A linear stage's carriage runs on balls between two tracks, one in each side wall of its aluminium base. This part is the track. Distances are from the stage's centreline and, for heights, from its mounting face.

- Two rows of 4 mm balls: centres 22.5 mm out, at heights 19.25 and 25.75 mm, loaded at 45° up and down.
- Ball load: about 260 N in work, 1,200 N in a crash.
- A 0.6 mm wire runs behind each row, 25 mm out.
- Seat in the wall: back at 28 mm, 15 mm high, centred at height 22.5 mm. The wall's face is at 24.3 mm. The base is 439 mm long.
- Tools reach the seat only from the channel, and there is no room for screw heads.
- End blocks locate between the two tracks' faces, 46 mm apart.
- Greased, 5 to 40 °C.
- 3,000 a year.

Balls at these loads need a fully hard track, so I choose 100Cr6: sawn from flat bar, milled soft, hardened and ground. The section is 15 x 5 mm and the length 437 mm, which keeps each end 1 mm inside the base.

Screws have no room. The front edges are therefore bevelled at 30° over 2.4 mm, and the soft aluminium beside the seat is rolled over them, which wedges the rail against its back. The front face stays 23 mm out, clear of the wall, so it can be ground to locate the end blocks.

Each raceway is a gothic arc of 2.08 mm radius, 52% of the ball, and touches it at 45° on both flanks. A 1 mm relief at the root gives the wire its way and leaves 2.4 mm of steel behind it. The raceway ends flare by 0.4 mm over 0.7 mm so that balls enter without catching an edge.

The part in FreeCAD (millimetres):

```python
"""Rail."""

import math
import FreeCAD as App
import Part
from FreeCAD import Vector

PX = Vector(1, 0, 0)
SIDES = (-1, 1)
EDGE_BREAK = 0.4
FIT_PLAY = 0.03  # comes off the rail's height, so that it enters its seat


def both_sides(half):
    """A whole outline from the corners (u, v) of its +u half."""
    return half + [(-u, v) for u, v in reversed(half)]


BALL_D = 4
ROW_Y, ROW_Z = 22.5, (19.25, 25.75)
RACE_R, CONTACT_ANGLE = 0.52 * BALL_D, 45
RACE_OFFSET = (RACE_R - BALL_D / 2) * math.sin(math.radians(CONTACT_ANGLE))  # of each flank's centre from the ball's, both ways
RACE_RELIEF_D = 1
RAIL_RELIEF_AT = 2.6
MOUTH_FLARE = 0.4
MOUTH_L = 0.7
RAIL_Z = sum(ROW_Z) / 2
RAIL_L, RAIL_H, RAIL_T, RAIL_FACE_Y = 437, 15, 5, 23
RAIL_BACK_Y = RAIL_FACE_Y + RAIL_T
RAIL_BEVEL, RAIL_BEVEL_ANGLE = 2.4, 30  # the base's lips are rolled over these bevels and wedge the rail against the back of its seat


def rail_outline(front, play=0.0):
    """The rail's section, from y = front to its back; play comes off the height."""
    slope, knee, half = math.tan(math.radians(RAIL_BEVEL_ANGLE)), RAIL_FACE_Y + RAIL_BEVEL, (RAIL_H - play) / 2
    upper = [(front, RAIL_H / 2 - (knee - front) * slope), (knee - play / 2 / slope, half), (RAIL_BACK_Y, half)]
    return [(y, RAIL_Z + z) for y, z in upper] + [(y, RAIL_Z - z) for y, z in reversed(upper)]


def race_flank(length):
    """Corners (x, radius) of a raceway's flank about its own centre."""
    end = length / 2
    return both_sides([(end - MOUTH_L, RACE_R), (end, RACE_R + MOUTH_FLARE)])


def race_centre(y, z, inward, flank):
    return Vector(0, y - inward * RACE_OFFSET, z - flank * RACE_OFFSET)


def section(points):
    """A face through corner points."""
    return Part.Face(Part.makePolygon(points + points[:1]))


def raceways(body, length, y, inward, relief_at):
    """Both gothic raceways for the balls at y, cut toward +y or -y, each with a relief at its root."""
    flank_outline = race_flank(length)
    half = len(flank_outline) // 2
    flank_outline = flank_outline[:half] + [(length / 2, 0), (-length / 2, 0)] + flank_outline[half:]
    for z in ROW_Z:
        for flank in SIDES:
            centre = race_centre(y, z, inward, flank)
            profile = section([centre + Vector(x, inward * r, 0) for x, r in flank_outline])
            body = body.cut(profile.revolve(centre, PX * (inward * flank), 90))

    x, r = -length / 2, RACE_RELIEF_D / 2
    root = y + inward * relief_at
    for z in ROW_Z:
        low, high = Vector(x, root, z - r), Vector(x, root, z + r)
        open_low, open_high = Vector(x, y, z - r), Vector(x, y, z + r)
        relief = Part.Wire([
            Part.makeLine(open_low, low),
            Part.Arc(low, Vector(x, root + inward * r, z), high).toShape(),
            Part.makeLine(high, open_high),
            Part.makeLine(open_high, open_low),
        ])
        body = body.cut(Part.Face(relief).extrude(PX * length))
    return body


rail = section([Vector(-RAIL_L / 2, y, z) for y, z in rail_outline(RAIL_FACE_Y, FIT_PLAY)]).extrude(PX * RAIL_L)
back_edges = [e for e in rail.Edges if e.Length > RAIL_L - 0.01 and e.CenterOfMass.y > RAIL_BACK_Y - 0.01]
rail = rail.makeChamfer(EDGE_BREAK, back_edges)
rail = raceways(rail, RAIL_L, ROW_Y, 1, RAIL_RELIEF_AT)

result = rail.removeSplitter()
Part.show(result)
```
